An underwater vehicle drops a steel weight in an emergency. This part holds the electromagnet from which the weight hangs.

Take the keel plate's top as zero height and the middle of its window as centre. The window is 98 mm long fore and aft and 78 mm wide. The weight, 90 mm long and 70 mm wide, hangs in it with its top at 45 mm and falls out downward. The magnet is 35 mm in diameter and 30 mm high, with an M5 thread in its top. It must be free to move 0.5 mm up and down, so that it lies flat on the weight.

Two hulls of 170 mm diameter lie alongside, with their axes 112 mm to each side at a height of 100 mm. A 6.4 mm cable crosses above, at 92 mm.

The magnet can pull with 200 N before it lets go. The 8 mm keel may be tapped anywhere outside the window. We build one, for use in sea water.

The magnet has to hang over an open window, so the natural shape is a strip with two legs and two feet. I cut it by laser from 3 mm 5052 sheet, which bends well and suits sea water once painted. The feet are bent before the legs.

The strip is 30 mm wide and leaves about 14 mm to each hull. The legs stand 104 mm apart inside, 7 mm clear of each end of the weight. The underside lies 75.5 mm above the keel: 45 for the weight, 30 for the magnet and 0.5 for its upward play. A 6.6 mm hole lets a 6 mm shoulder screw slide.

If the legs gave no stiffness, 200 N at the middle of 107 mm would make 5.4 N m. Beside the hole 23.4 mm of width is left, so the stress is 152 MPa, under the sheet's yield of about 190. Each foot has one M5 screw, 70 mm from the centre, where its head clears the bend.

The model, in build123d:

```python
"""Release bridge. Spans the drop weight's window and carries its magnet. Origin: the middle of its underside."""

import math
from build123d import *

BASE_T = 8
CLEAR = {3: 3.4, 4: 4.5, 5: 5.5, 6: 6.6}  # clearance holes
DROP_H = 50
DROP_Z = 3
RELEASE_H = 30
RELEASE_FLOAT = 0.5  # up and down on its shoulder screw, so that the magnet lies flat on the weight and grips without a gap
BRIDGE_T, BRIDGE_W, BRIDGE_LEG, BRIDGE_SCREW, BRIDGE_END = 3, 30, 52, 70, 80
BRIDGE_Z = DROP_Z + DROP_H + RELEASE_H + RELEASE_FLOAT

t, leg, foot = BRIDGE_T, BRIDGE_LEG, BASE_T - BRIDGE_Z
with BuildPart() as bridge:
    with BuildSketch(Plane.XZ) as side:
        half = [(leg, 0), (leg, foot), (BRIDGE_END, foot), (BRIDGE_END, foot + t), (leg + t, foot + t), (leg + t, t)]
        Polygon(*half, *[(-x, z) for x, z in half[::-1]], align=None)
        for (x, z), radius in ((half[0], t), (half[4], t), (half[1], 2 * t), (half[5], 2 * t)):
            fillet([v for v in side.vertices() if math.hypot(abs(v.X) - x, v.Y - z) < 0.01], radius)
    extrude(amount=BRIDGE_W / 2, both=True)
    with Locations((-BRIDGE_SCREW, 0), (BRIDGE_SCREW, 0)):
        Hole(CLEAR[5] / 2)
    Hole(CLEAR[6] / 2)  # for the magnet's shoulder screw

result = bridge.part
```
